A rack server is pulled out by two front handles, with up to 200 N on each. The left one is held by this bracket, which also takes the rack screw and a plastic control cap. 2,000 are needed a year.

x is from the machine's middle, z from its underside, depth from the front of the rack post, where the bracket's back face lies.
- Rack screw: x −232.55, z 94, slot 10.5 x 7.
- Handle: M4 screws from behind at x −226, z 17.5 and 106.5, flush with the post face.
- Cap: 2.5 mm screws from behind, also flush, at x −228, z 50 and 166. The cap ends at x −241, z 0.5 and 174.8; stay inside it.
- Body: 3.2 mm rivets 9.5 mm behind the post face, z 35 and 158, against a side face at x −215.6.
- A control cable leaves at x −222.7, z 114.5, in a bush for a 4 mm hole; its plug, 3 x 11 mm, must pass.

The handle pulls 11.4 mm outboard of the side leg, so the bend decides the thickness. Counting only the 89 mm between the handle screws, 2 mm sheet sees 200 × 11.4 / (89 × 2² / 6) = 38 MPa. At 1 mm it would be about 150 MPa, too near the yield of soft galvanised sheet. So it is 2 mm galvanised steel, punched and bent once, with a 2 mm inside radius.

The leg reaches 17 mm behind the post face and takes both rivets. Handle and cap screws sit in 90° countersinks, 7.4 and 4.8 mm across, so that the back lies flat on the post.

The cable hole is a keyhole: 4 mm round for the bush, with a 3.2 mm slot above it for the plug. The slot ends 10 mm above the hole's middle, and across the plug's 3 mm the round hole adds only √(2² − 1.5²) = 1.3 mm below it, 11.3 mm in all for 11 mm. With a slot that ends at 9.5 mm it would be 10.8 mm, and the plug would stick by 0.2 mm. The flat stops 0.5 mm short of the cap's outer edge, and its outer corners are rounded, so the cap hides it.

The model, in FreeCAD:

```python
"""Left ear. y runs to the rear from the cap's front; the rack post's face is at y = 9.5."""

import math

import FreeCAD as App
import Part
from FreeCAD import Vector

T = 1  # thickness of the machine's cover and of the flange beside the leg; the bracket's own is EAR_T
RIVET_HOLE = 3.3
WIDTH = 438
TUB_T, SKIRT_GAP = 1.2, 0.2
XO = WIDTH / 2 - T - SKIRT_GAP  # outside of a wall
XI = XO - TUB_T  # inside of a wall
FRONT_Y, FACE_Z0, FACE_Z1 = 9.5, 0.5, 174.8
FACE_Z = (FACE_Z0 + FACE_Z1) / 2
EAR_T = 2
EAR_X = 241
CAP_DEEP = 7.5
CAP_R = 4
RACK_X, RACK_Z, RACK_SLOT = 465.1 / 2, FACE_Z + 6.35, (10.5, 7)  # EIA-310 19-inch rack, 4U
HANDLE_X = 226
HANDLE_Z = 62
HANDLE_SPAN = 89
HANDLE_SCREWS = [(HANDLE_X, HANDLE_Z + s * HANDLE_SPAN / 2) for s in (-1, 1)]
CAP_SCREWS, CAP_SINK, HANDLE_SINK = [(228, 50), (228, 166)], (2.8, 4.8), (4.5, 7.4)  # a countersink's hole and rim
PANEL_CABLE = (-222.7, 114.5)
BUSH_D = 4
FIELD_FRONT = 28
END_RIVETS = [(9, 35), (9, 158)]

EAR_RIVETS = [(FIELD_FRONT - y, z) for y, z in END_RIVETS]

x = XI - T - EAR_T
z0, z1 = 2, FACE_Z1 - 1
bend = 2 * EAR_T  # outside bend radius
x0, x1 = -(EAR_X - 0.5), -(x + bend)


def prism(edges, direction):
    return Part.Face(Part.Wire(edges)).extrude(direction)


def line(a, b):
    return Part.LineSegment(a, b).toShape()


def arc(a, b, c):
    return Part.Arc(a, b, c).toShape()


# A square bend and its leg
height = FIELD_FRONT - 1.5 - CAP_DEEP
c = math.sqrt(0.5)
bend_y = CAP_DEEP + bend
p = [
    Vector(x0, CAP_DEEP, z0),
    Vector(x1, CAP_DEEP, z0),
    Vector(-x, bend_y, z0),
    Vector(-x, CAP_DEEP + height, z0),
    Vector(-x - EAR_T, CAP_DEEP + height, z0),
    Vector(-x - EAR_T, bend_y, z0),
    Vector(x1, FRONT_Y, z0),
    Vector(x0, FRONT_Y, z0),
]
ear = prism(
    [
        line(p[0], p[1]),
        arc(p[1], Vector(x1 + bend * c, bend_y - bend * c, z0), p[2]),
        line(p[2], p[3]),
        line(p[3], p[4]),
        line(p[4], p[5]),
        arc(p[5], Vector(x1 + EAR_T * c, bend_y - EAR_T * c, z0), p[6]),
        line(p[6], p[7]),
        line(p[7], p[0]),
    ],
    Vector(0, 0, z1 - z0),
)
corners = [e for e in ear.Edges if e.BoundBox.XMax < x0 + 0.01 and e.BoundBox.YLength > EAR_T / 2]
ear = ear.makeFillet(CAP_R - 0.5, corners)

through = Vector(0, -EAR_T, 0)

r = RACK_SLOT[1] / 2
left, right = -RACK_X - RACK_SLOT[0] / 2 + r, -RACK_X + RACK_SLOT[0] / 2 - r
p = [
    Vector(left, FRONT_Y, RACK_Z - r),
    Vector(right, FRONT_Y, RACK_Z - r),
    Vector(right, FRONT_Y, RACK_Z + r),
    Vector(left, FRONT_Y, RACK_Z + r),
]
rack_slot = prism(
    [
        line(p[0], p[1]),
        arc(p[1], Vector(right + r, FRONT_Y, RACK_Z), p[2]),
        line(p[2], p[3]),
        arc(p[3], Vector(left - r, FRONT_Y, RACK_Z), p[0]),
    ],
    through,
)

cable_x, cable_z = PANEL_CABLE
half = 3.2 / 2
rise = math.sqrt((BUSH_D / 2) ** 2 - half**2)
p = [
    Vector(cable_x - half, FRONT_Y, cable_z + rise),
    Vector(cable_x + half, FRONT_Y, cable_z + rise),
    Vector(cable_x + half, FRONT_Y, cable_z + 10),
    Vector(cable_x - half, FRONT_Y, cable_z + 10),
]
cable_hole = prism(
    [
        arc(p[0], Vector(cable_x, FRONT_Y, cable_z - BUSH_D / 2), p[1]),
        line(p[1], p[2]),  # the cable's plug passes here
        line(p[2], p[3]),
        line(p[3], p[0]),
    ],
    through,
)

ear = ear.cut(rack_slot).cut(cable_hole)

for y, z in EAR_RIVETS:
    ear = ear.cut(Part.makeCylinder(RIVET_HOLE / 2, 6, Vector(-x - 3, y, z), Vector(1, 0, 0)))

for screws, (hole, rim) in ((HANDLE_SCREWS, HANDLE_SINK), (CAP_SCREWS, CAP_SINK)):
    for sx, sz in screws:
        ear = ear.cut(Part.makeCylinder(hole / 2, 2 * EAR_T, Vector(-sx, FRONT_Y - 1.5 * EAR_T, sz), Vector(0, 1, 0)))
        ear = ear.cut(Part.makeCone(0, rim / 2, rim / 2, Vector(-sx, FRONT_Y - rim / 2, sz), Vector(0, 1, 0)))

result = ear
Part.show(result)
```
